- Fixed pin on which one wheel of a wooden toy truck turns. It also keeps the wheel on.
- Datum: end face of the wooden axle; distances run outward.
- Axle: a hole 10 mm wide and 20 mm deep, for a permanent joint. The last 2 mm should stay free for glue.
- Wheel: polypropylene hub 26.7 mm long. Its bore is 10.3 mm at the tightest and 10.4 mm at the outer end. End play wanted: 0.6 mm.
- Outside the hub the wheel has a recess 6 mm deep and at least 20 mm across.
- In a fall, 250 N acts across the pin, 21 mm from the datum.
- A child pulls the wheel outward with 90 N.
- No metal.
- Four per truck, so 20,000 a year.

With metal excluded, bending decides the thickness. At the axle's face the load gives 250 x 21 = 5,250 N mm. An 8 mm beech pin would see 104 MPa, right at its strength; at 9.9 mm it is 55 MPa. That size also leaves 0.1 mm for glue in the hole and 0.4 mm of running play in the wheel.

The pin is turned on an automatic lathe, with the grain along its axis. The shank is 45.3 mm long: 18 mm in the axle, 26.7 mm for the hub and 0.6 mm of end play.

Two grooves, 2 mm wide and 0.5 mm deep, carry glue into the hole, which a plain shank would wipe off at the mouth. They lie well inside the axle, away from the highest bending. A 90 N pull loads the glue by only about 0.2 MPa.

The head is 13 mm across, so it overlaps the hub by 1.3 mm all round. It is 6 mm high, domed and rounded, and fills the recess's depth.

CAD program (CadQuery, mm):

```python
"""Axle pin. z runs outward from the shank's inner end; the axle's end face, the brief's datum, is at z = 18."""

import cadquery as cq

EDGE = 1  # chamfer on the shank's foot, leads it into the hole
GLUE = 0.1  # play for glue in the axle's hole, taken off the shank's diameter
AXLE_L = 64
TYRE_W = 24
TRACK = 106
WELL_DEPTH = 6
END_PLAY = 0.6
HUB_END = (TRACK - AXLE_L - END_PLAY) / 2  # from the middle of the wheel
PIN_D, PIN_DEPTH = 10, 18  # glued in against a shim that sets the end play
GLUE_RINGS_Z, GLUE_RING_W, GLUE_RING_DEPTH = (4, 9), 2, 0.5  # carry the glue into the hole
PIN_L = PIN_DEPTH + END_PLAY + HUB_END + TYRE_W / 2 - WELL_DEPTH
CAP_D, CAP_H, CAP_DOME, CAP_R = 13, 6, 2, 1.5


def mushroom(stem_d, stem_h, d, h, dome):
    """Half section of a stem with a chamfered foot under a domed head."""
    r, crown_r = stem_d / 2, (d**2 / 4 + dome**2) / (2 * dome)
    crown_mid = (d / 4, h - crown_r + (crown_r**2 - (d / 4) ** 2) ** 0.5)
    return (
        cq.Workplane("XZ")
        .polyline([(0, h), (0, 0), (r - EDGE, 0), (r, EDGE), (r, stem_h), (d / 2, stem_h), (d / 2, h - dome)])
        .threePointArc(crown_mid, (0, h))
        .close()
    )


glue_rings = (
    cq.Workplane("XZ")
    .pushPoints([((PIN_D - GLUE) / 2, z) for z in GLUE_RINGS_Z])
    .rect(2 * GLUE_RING_DEPTH, GLUE_RING_W)
    .revolve(360, (0, 0, 0), (0, 1, 0))
)

pin = (
    mushroom(PIN_D - GLUE, PIN_L, CAP_D, PIN_L + CAP_H, CAP_DOME)
    .revolve(360, (0, 0, 0), (0, 1, 0))
    .edges(cq.selectors.NearestToPointSelector((0, 0, PIN_L + CAP_H - CAP_DOME)))
    .fillet(CAP_R)
    .cut(glue_rings)
)

result = pin
```
